- Covers one end of a wound armature core, so that the coils' end turns touch neither core nor shaft.
- One at each end: 200,000 a year, the same piece for both.
- Datum: axis and the core's end face.
- Core: 51 mm across, 12 teeth 3.4 mm wide; slots from 11.5 to 23.3 mm radius with 2.4 mm mouths.
- Slot liners of 0.25 mm film run through the core and on through this part.
- Shaft: straight knurl, 8.29 mm over its crests.
- End turns: lie outside 6 mm radius.
- Along the shaft, a commutator seats 10.5 mm from the core at one end; a stop ring begins 11 mm from it at the other.
- Magnets at 26.1 mm radius. Winding heat and wire tension.

The wires bend over the core's edge under tension, so the cover must be stiff when warm. I mould it in PA6 with 30% glass.

A 1.5 mm star repeats the core's teeth and slots. The liners pass through both and so key the star to the core, without any pegs. Its outside is 50 mm, 0.5 mm inside the core's edge all round, so the core alone sets the gap to the magnets.

A sleeve, 11 mm across at its root, covers the shaft and stays inside the end turns. It is 10.5 mm long: at one end it meets the commutator and spaces it from the core, and at the other it stops 0.5 mm short of the ring.

Only the first 3 mm of the bore, at 8.2 mm, grip the knurl. Beyond that the bore widens to 8.6 mm at the mouth, so the thin sleeve isn't strained and the part presses on easily.

The model, in FreeCAD:

```python
"""Insulator. It is pressed on the knurl and covers the core's end; the slot liners run through it and key it."""

from math import cos, radians, tan

import FreeCAD as App
import Part
from FreeCAD import Vector

DRAFT = 0.6
BLEND = 0.6
CORE_R = 25.5
CORE_BORE = 8.2
SLOTS, SLOT_IN, SLOT_OUT, SLOT_MOUTH, TOOTH_W = 12, 11.5, 23.3, 2.4, 3.4
STAR_T, STAR_R, STAR_SEAT, SLEEVE_R, SLEEVE_L, SLEEVE_BORE = 1.5, 25, 3, 5.5, 10.5, 8.6


def slot_corners():
    """A winding slot along +x, between parallel-sided teeth."""
    pitch = radians(180 / SLOTS)
    side = [(x, x * tan(pitch) - TOOTH_W / 2 / cos(pitch)) for x in (SLOT_OUT, SLOT_IN)]
    return [Vector(x, y, 0) for x, y in side] + [Vector(x, -y, 0) for x, y in reversed(side)]


mouth = Part.makeBox(
    CORE_R - SLOT_OUT + 1, SLOT_MOUTH, STAR_T, Vector(SLOT_OUT - 1, -SLOT_MOUTH / 2, 0)
)
corners = slot_corners()
slot = Part.Face(Part.makePolygon(corners + corners[:1])).extrude(Vector(0, 0, STAR_T))
upright = [e for e in slot.Edges if e.BoundBox.ZLength > STAR_T / 2]
slot = slot.makeFillet(BLEND, upright).fuse(mouth)

star = Part.makeCylinder(STAR_R, STAR_T)
for i in range(SLOTS):
    star = star.cut(slot.rotated(Vector(0, 0, 0), Vector(0, 0, 1), i * 360 / SLOTS))

slope = tan(radians(DRAFT))
sleeve = Part.makeCone(SLEEVE_R, SLEEVE_R - SLEEVE_L * slope, SLEEVE_L)
core_bore = Part.makeCylinder(CORE_BORE / 2, STAR_SEAT)
sleeve_bore = Part.makeCone(
    SLEEVE_BORE / 2 - (SLEEVE_L - STAR_SEAT) * slope,
    SLEEVE_BORE / 2,
    SLEEVE_L - STAR_SEAT,
    Vector(0, 0, STAR_SEAT),
)

result = star.fuse(sleeve).cut(core_bore).cut(sleeve_bore).removeSplitter()
Part.show(result)
```
